Design the piston of a small double-acting air gripper, 2,000 a year. It runs in a 32 mm bore with 0.1 to 0.6 MPa on either side, up to 480 N upward and 435 N downward, at 60 cycles a minute.

Heights are from the cap's inner face, where it stops at the bottom. At the top it stops on a wall at 14.8, after a stroke of 5.3. Air comes in through 1.5 mm drillings in the bore's side, centred at 0.9 and 14.5; no seal may cross them.

At the bottom stop, the end of a 9.94 mm steel shank stands at 7.5. It is tapped M4 and takes an ISO 4762 M4 x 10 screw from below. No air may pass this joint.

The piston also carries a split ring magnet, 31.5 x 25.5 x 2.9, for switches outside. Seals are nitrile O-rings.

The two stops and the stroke fix the length: 14.8 − 5.3 = 9.5 mm. I turn the piston from aluminium 6061-T6, with outside, grooves and pilot in one chucking so that they run true, and anodise it. It is 31.85 mm across.

A 15 mm boss at each end meets the stop, 1 mm high below and 0.3 mm above. Air can then reach the rest of the face at once.

The 28 x 2 O-ring sits in a groove 28.45 mm across, which squeezes it 11% and keeps drag low. The groove travels from 1.9 to 9.7 mm, clear of both drillings. The magnet's groove lies above it.

A 2 mm deep pilot centres the shank. The screw's head ends 0.3 mm inside the lower boss, so it never strikes the cap. A 5 x 1 O-ring under the shank's end, squeezed 20%, closes the way along the screw.

The model, in FreeCAD:

```python
"""Piston."""

import FreeCAD as App
import Part
from FreeCAD import Vector

lead_in = 0.3  # chamfer on bores, pilots and what enters them
m4_clear = 4.5
bore_d = 32
rod_d = 10
piston_gland = (28.45, 2.5)
joint_gland = (7.2, 0.8)
piston_h, piston_play = 9.5, 0.15
boss_d, boss_low, boss_high = 15, 1, 0.3
piston_land = 0.9
magnet_bore = 25.5
magnet_h = 2.9
magnet_play = 0.1
pilot_depth = 2
bolt_seat_d, bolt_seat_depth = 8, 4.3
piston_gland_z = boss_low + piston_land
magnet_groove_w = magnet_h + magnet_play
magnet_groove_z = piston_h - boss_high - piston_land - magnet_groove_w

r, low, high = (bore_d - piston_play) / 2, boss_low, piston_h - boss_high
pilot_z = piston_h - pilot_depth
profile = [
    (boss_d / 2, 0), (boss_d / 2 + boss_low, low), (r - lead_in, low), (r, low + lead_in),
    # Grooves for the seal and the magnet
    (r, piston_gland_z), (piston_gland[0] / 2, piston_gland_z),
    (piston_gland[0] / 2, piston_gland_z + piston_gland[1]), (r, piston_gland_z + piston_gland[1]),
    (r, magnet_groove_z), (magnet_bore / 2, magnet_groove_z),
    (magnet_bore / 2, magnet_groove_z + magnet_groove_w), (r, magnet_groove_z + magnet_groove_w),
    (r, high - lead_in), (r - lead_in, high), (boss_d / 2 + boss_high, high), (boss_d / 2, piston_h),
    # Bolt seat, joint gland and the pilot for the steel shank
    (rod_d / 2 + lead_in, piston_h), (rod_d / 2, piston_h - lead_in), (rod_d / 2, pilot_z),
    (joint_gland[0] / 2, pilot_z), (joint_gland[0] / 2, pilot_z - joint_gland[1]),
    (m4_clear / 2, pilot_z - joint_gland[1]), (m4_clear / 2, bolt_seat_depth),
    (bolt_seat_d / 2, bolt_seat_depth), (bolt_seat_d / 2, lead_in), (bolt_seat_d / 2 + lead_in, 0),
]
points = [Vector(x, 0, z) for x, z in profile]
face = Part.Face(Part.makePolygon(points + points[:1]))
piston = face.revolve(Vector(0, 0, 0), Vector(0, 0, 1), 360)

result = piston
Part.show(result)
```
